Side brushes on a hired-out sweeper wear fast and are changed by hand. This hub stays on the gear motor and carries the brush disc under it.

Heights count up from the disc's top face, on the motor's axis.
- Motor shaft: 8 mm, with a flat to 7 mm over its last 16 mm; its tip is at height 26. The motor's centring boss ends at 45.5.
- A cover round the shaft leaves a 25.2 mm hole at height 42.5 to 45.
- Disc: 3 mm thick, a 6.6 mm centre hole, and two 3.3 mm holes opposite each other at radius 8.5. It is held from below by one M6 × 12 thumb screw, whose 24 mm head bears on its underside.

Torque is 2.7 N m, 3.4 at the peak, with jolts from floor joints at 110 rpm. Dust and string get everywhere. Quantity: 6,000 a year.

All but the holes for the pins and the set screw is round and on one axis, so the hub is turned from bar, to 24 mm, which just passes the cover's 25.2 mm hole. 6061-T6 is strong enough for threads and a shaft seat, and quick to machine.

It is 43 mm long. From above, an 8 mm bore, 19 mm deep, takes 17 mm of the shaft, and an M4 set screw at height 35 bears on the flat. From below, an M6 thread runs 14 mm deep for the 9 mm of thumb screw that pass the disc.

The thumb screw only holds the disc up. The torque goes through two 3 mm pins at radius 8.5, pressed 9.5 mm into the hub and standing 2.5 mm out into the disc: 3.4 / 0.017 = 200 N on each, or 28 MPa in shear. So a jolt can turn the disc under the screw's head only by the play in the pins' holes, about 2°, which the screw's locking patch must withstand. The user should need no tool to undo it, though the patch leaves that to be tested.

The pins end 0.5 mm short of the disc's underside. Standing out 3 mm, they would end level with it, with nothing to spare: one that stands 0.1 mm proud keeps the screw's head off the disc, which then rattles. Their holes are 10.5 mm deep, 1 mm more than the pins need, so that the pins can be pressed in by the 2.5 mm that they stand out, and not by the bottom of the hole.

The part in OpenSCAD (millimetres):

```openscad
// Brush hub.

$fn = 96;

eps = 0.01;

function ring(count, radius, start = 0) =
    [for (k = [0 : count - 1]) let (a = start + k * 360 / count) [radius * cos(a), radius * sin(a)]];

HUB_D = 24;
HUB_H = 43;
HUB_FLOOR = 24;
HUB_THREAD = 14;
HUB_SCREW_Z = 35;
DRIVE_PINS = ring(2, 8.5, 90);

module hub() {
    difference() {
        rotate_extrude()
            polygon([
                [3, 0],
                [HUB_D / 2 - 0.5, 0],
                [HUB_D / 2, 0.5],
                [HUB_D / 2, HUB_H - 0.5],
                [HUB_D / 2 - 0.5, HUB_H],
                [4, HUB_H],
                [4, HUB_FLOOR],
                [2.5, HUB_FLOOR],
                [2.5, HUB_THREAD],
                [3, HUB_THREAD]
            ]);

        translate([0, 0, HUB_SCREW_Z])
            rotate([0, 90, 0])
                cylinder(d = 4, h = HUB_D);

        // the pins go in 9.5, and end short of the disc's underside
        for (spot = DRIVE_PINS)
            translate([spot[0], spot[1], -eps])
                cylinder(d = 3, h = 10.5 + eps);
    }
}

hub();
```
